The wooden case of a mantel clock is a stack of base, sides and top, pulled together by an upright rod at each end. Heights are from the base's underside.
- Lower end: an M5 nut, from 3.8 to 8.5 mm, under washers in a bore of the base. Nothing may stick out of the underside.
- Upper end: a post with an M5 thread that starts at 290.5 mm and is full to 301.5 mm.
- Between them it passes 5.5 mm holes in the base and in two metal trims.
- It is in plain view from 40.8 to 285.8 mm, as are gold columns 5 mm thick at the case's corners, and should look like them.
- When the clock is snatched up by its handle, two rods share 120 N.
- Living-room air.
- Two per clock, 12,000 a year.

Strength hardly matters here: 60 N on the 14.2 mm² of an M5 thread is 4 N/mm². Looks and length decide. I take 5 mm bright bar of free-cutting brass, thread both ends and gild it. The bar is already the size of the thread and of the corner columns, so the shank needs no turning.

The rod is 297 mm long and stands from 2 to 299 mm. At the top that gives 8.5 mm of engagement and stops 2.5 mm before the full thread ends, so the rod can't bottom before the stack is tight. Below, it shows 1.8 mm past the nut and stays 2 mm inside the base.

Each thread is 12 mm long. The upper one starts at 287 mm, 1.2 mm inside the trim, so no thread shows in the window. Chamfers of 0.6 mm help the rod to start in post and nut.

The part in OpenSCAD (millimetres):

```openscad
// Tie rod. z = 0 is its lower end, 2 mm above the base's underside.

$fn = 96;

ROD_D = 5;
TIE_L = 297;
CHAMFER = 0.6;

// M5 at both ends
rotate_extrude()
    polygon([
        [0, 0],
        [ROD_D / 2 - CHAMFER, 0],
        [ROD_D / 2, CHAMFER],
        [ROD_D / 2, TIE_L - CHAMFER],
        [ROD_D / 2 - CHAMFER, TIE_L],
        [0, TIE_L]
    ]);
```
